Design the white panel on the left flank of a robot's bell-shaped skirt. It takes the scuffs there and has to be replaceable with hand tools.

Datum: the floor, under the middle of the robot; y runs to the rear. The skirt's sections are half-ellipses. Half width, front and rear are 232, 252 and 232 mm at 225 high; 192, 217 and 189 at 425; 157, 187 and 151 at 663. Three M3 inserts sit behind the skirt, square to its surface; 2.6 mm outside the skirt their axes pass (y, height) = (18, 660), (78, 250) and (-108, 250).

A dark trim frame, 4 mm thick, is bonded round the panel and laps its edge by 4 mm. The frame's opening is a rounded trapezium, from y -135 to 102 and from 223 to 724 high, narrower at the top. Nothing but hands, bags and cleaning cloths loads it. 600 a year.

The panel is a curved skin that gets knocked and swapped, so it is injection moulded in ABS, 2.5 mm thick, and painted. The mould repeats the skirt's double curve on every spare.

Its inner face lies 0.1 mm off the skirt, which then backs it almost everywhere: a knee pushes on two layers, not on a hollow cover. The outline is the frame's opening grown by 4 mm all round, about 245 x 509 mm, so the frame hides the whole edge. That also gives the mould's gates a place: they feed the front and rear edges, and their marks vanish under the trim.

Three 3.4 mm holes meet the inserts square to the surface. They point in three directions on the curve, so they are drilled in a jig after moulding; cores along the mould's opening would leave them slanted. Three points are enough to locate a panel that rests on the skirt.

The model, in CadQuery:

```python
"""Side panel left."""

import math
import cadquery as cq

WALL = 2.5
TAPE = 0.1
CLEAR = {3: 3.4, 4: 4.5, 5: 5.5, 6: 6.6}  # clearance holes
# height, half width, front, rear
SKIRT = [(130, 266, -282, 266), (150, 258, -275, 258), (225, 232, -252, 232), (305, 212, -234, 211), (425, 192, -217, 189),
         (545, 175, -202, 170), (663, 157, -187, 151), (745, 143, -174, 136), (850, 123, -156, 116)]
TRIM_LAP = 4  # the trim is rebated over the side panel's edge
PANEL_SCREWS = [(18, 660), (78, 250), (-108, 250)]
TRIM_IN = [(-30, 724), (2, 713), (29, 683), (43, 641), (54, 550), (68, 450), (89, 340), (102, 274), (100, 240), (78, 226), (0, 223), (-95, 224),
           (-125, 240), (-135, 278), (-133, 355), (-122, 460), (-105, 560), (-89, 645), (-77, 686), (-58, 714)]


def distances(points):
    """How far along the line through points each of them lies."""
    run = [0]
    for a, b in zip(points, points[1:]):
        run.append(run[-1] + math.dist(a, b))
    return run


def section(z, half, front, rear):
    """The outline at height z: a half ellipse to the front and one to the rear."""
    edges = []
    for reach in (front, rear):
        turns = [k * math.pi / 400 for k in range(401)]
        fine = [(-half * math.cos(t), reach * math.sin(t)) for t in turns]
        run = distances(fine)
        points = [fine[0]]
        for k in range(1, 12):
            s = run[-1] * k / 12
            i = max(j for j, length in enumerate(run) if length <= s)
            f = (s - run[i]) / (run[i + 1] - run[i])
            points.append([a + (b - a) * f for a, b in zip(fine[i], fine[i + 1])])
        points.append(fine[-1])
        ways = [cq.Vector(0, math.copysign(run[-1] / 12, way * reach), 0) for way in (1, -1)]
        edges.append(cq.Edge.makeSpline([cq.Vector(x, y, z) for x, y in points], tangents=ways, parameters=list(range(13)), scale=False))
    return cq.Wire.assembleEdges(edges)


def even(rows, count=28):
    """Rows at even steps, on curves that pass through the given ones and never overshoot them."""
    steps = [math.hypot(b[0] - a[0], max(abs(v - u) for u, v in zip(a[1:], b[1:]))) for a, b in zip(rows, rows[1:])]
    rates = [[(v - u) / h for u, v in zip(a, b)] for a, b, h in zip(rows, rows[1:], steps)]
    slopes = [rates[0], *([2 * p * q / (p + q) if p * q > 0 else 0 for p, q in zip(a, b)] for a, b in zip(rates, rates[1:])), rates[-1]]
    out = []
    for i in range(count):
        s, k = i * sum(steps) / (count - 1), 0
        while k < len(steps) - 1 and s > steps[k]:
            s, k = s - steps[k], k + 1
        t, h = s / steps[k], steps[k]
        out.append([(1 + 2 * t) * (1 - t) ** 2 * a + t * (1 - t) ** 2 * h * p + t * t * (3 - 2 * t) * b + t * t * (t - 1) * h * q
                    for a, b, p, q in zip(rows[k], rows[k + 1], slopes[k], slopes[k + 1])])
    return out


def laid(rows, depth):
    """Even rows, sunk by depth under the skin."""
    rows, out = even(rows), []
    for k, (z, half, front, rear) in enumerate(rows):
        a, b = rows[max(k - 1, 0)], rows[min(k + 1, len(rows) - 1)]
        leans = [math.atan2((b[i] - a[i]) * way, b[0] - a[0]) for i, way in ((1, 1), (2, -1), (3, 1))]
        shift = depth * sum(map(math.sin, (leans[0], *leans))) / 4
        side, fore, aft = ((depth - shift * math.sin(lean)) / math.cos(lean) for lean in leans)
        out.append((z + shift, half - side, front + fore, rear - aft))
    return out


def skirt_body(depth=0.0):
    return cq.Solid.makeLoft([section(*row) for row in laid(SKIRT, depth)])


def loop(points, grow):
    """Points of a smooth closed outline, moved out by grow."""
    turn = math.copysign(1, sum(a[0] * b[1] - a[1] * b[0] for a, b in zip(points, points[1:] + points[:1])))
    line = cq.Edge.makeSpline([cq.Vector(*p) for p in points], periodic=True)
    # the spline's parameter is the chord length
    tangents = [line.tangentAt(u, mode="parameter") for u in distances(points)]
    return [(x + t.y * grow * turn, y - t.x * grow * turn) for (x, y), t in zip(points, tangents)]


def make_side_panel_left():
    outer, inner = skirt_body(-TAPE - WALL), skirt_body(-TAPE)
    panel = (
        cq.Workplane("YZ")
        .workplane(offset=80)
        .spline(loop(TRIM_IN, TRIM_LAP), periodic=True, makeWire=True)
        .extrude(200)
        .intersect(cq.Workplane(obj=outer))
        .cut(cq.Workplane(obj=inner))
    )
    # screw holes, square to the skin
    for y, z in PANEL_SCREWS:
        ray = cq.Edge.makeLine(cq.Vector(0, y, z), cq.Vector(400, y, z))
        point = max((v.Center() for v in ray.intersect(outer).Vertices()), key=lambda p: p.x)
        tip = cq.Vertex.makeVertex(*point.toTuple())
        skin = min(outer.Faces(), key=lambda face: face.distance(tip))
        place = cq.Plane(origin=point.toTuple(), normal=skin.normalAt(point).toTuple())
        panel = panel.cut(cq.Workplane(place).workplane(offset=1).circle(CLEAR[3] / 2).extrude(-5))
    return panel


result = make_side_panel_left()
```
